On a robot's forearm, a bundle of nine thin wires, 4.8 mm thick in its braid, comes out sideways from a round barrel and must be turned to run along it toward the wrist. The barrel is 53 mm across; with z = 0 at its rear end and z pointing to the wrist, the port is 13 mm wide and reaches from z = 0 to 6.5, and a split rubber grommet in it stands 2.5 mm proud. Behind z = 0 the forearm's end piece, fixed to the barrel, carries on flush at the same 53 mm for 7 mm. Beyond this part the bundle hangs in a free loop that flexes as the wrist rolls ±100 degrees, and none of that movement may reach the port. The wires are already plugged at both ends when the part goes on. It sees no other load, works in a dry room, and 200 are needed a year.

Because the wires are already plugged in, the hood cannot be threaded over them. It comes on from outside and is open toward the barrel, with a 3.2 mm slot that leads to a 4.4 mm eye. The eye squeezes the bundle in its braid, so that the loop moves only beyond the hood. A printed hole strays by about 0.2 mm, so an eye only 0.1 mm smaller than the bundle could come out loose and let the movement through to the port. This one is 0.4 mm smaller, and still squeezes the bundle by 0.2 mm if it comes out wide.

The eye's centre lies 32.3 mm from the barrel's axis. That leaves room for the grommet and for the bundle's turn, under an outer wall about 1 mm thick. The hood is nearly 19 mm wide at its foot, 12 mm long and 9.5 mm high, with its outer edges rounded.

Its underside follows the 53 mm barrel and is bonded there, which saves screws and the lugs that they would need on the hood. At 200 a year a mould for this hollow shape would not pay, so it is printed in ABS.

CAD program (OpenSCAD, mm):

```openscad
// Port hood. Covers the barrel's port and turns the bundle of wires (the bus) toward the wrist; z = 0 is the barrel's rear end, and the hood starts 1.5 behind it. x points out through the port.

$fn = 192;

od = 53;
PORT = [13, 6.5];
BUS_D = 4.8;
PORT_HOOD = [19, 12, 9.5];

HOOD_EYE = od / 2 + PORT_HOOD[2] - BUS_D / 2 - 1.3;

width = PORT_HOOD[0];
length = PORT_HOOD[1];
height = PORT_HOOD[2];
r = od / 2;

module slab(start, end) {
    translate([0, 0, start]) linear_extrude(end - start) children();
}

module box(u0, u1, v0, v1, radius) {
    offset(r = radius) offset(delta = -radius)
        translate([u0, v0]) square([u1 - u0, v1 - v0]);
}

// Tapers outward, with only the outer corners rounded
module outline() {
    hull() {
        offset(r = 4) offset(delta = -4)
            polygon([
                [r - 3, -width / 2],
                [r + height, 2 - width / 2],
                [r + height, width / 2 - 2],
                [r - 3, width / 2]
            ]);
        polygon([[r - 3, -width / 2], [r, 0], [r - 3, width / 2]]);
    }
}

module hood() {
    difference() {
        slab(-1.5, length - 1.5) outline();

        slab(-2, length) circle(d = od);

        // the grommet
        slab(-0.2, PORT[1] + 0.2)
            box(0, r + 2.7, -PORT[0] / 2 - 0.4, PORT[0] / 2 + 0.4, 1);

        // the bundle's turn
        slab(-0.2, PORT[1] + 0.2) hull()
            for (x = [BUS_D / 2 + 0.3, HOOD_EYE])
                translate([x, 0]) circle(r = BUS_D / 2 + 0.3);

        // squeezes the bus in its braid, even when printed 0.2 too wide
        slab(PORT[1], length) {
            translate([HOOD_EYE, 0]) circle(d = BUS_D - 0.4);
            translate([0, -1.6]) square([HOOD_EYE, 3.2]);
        }
    }
}

hood();
```
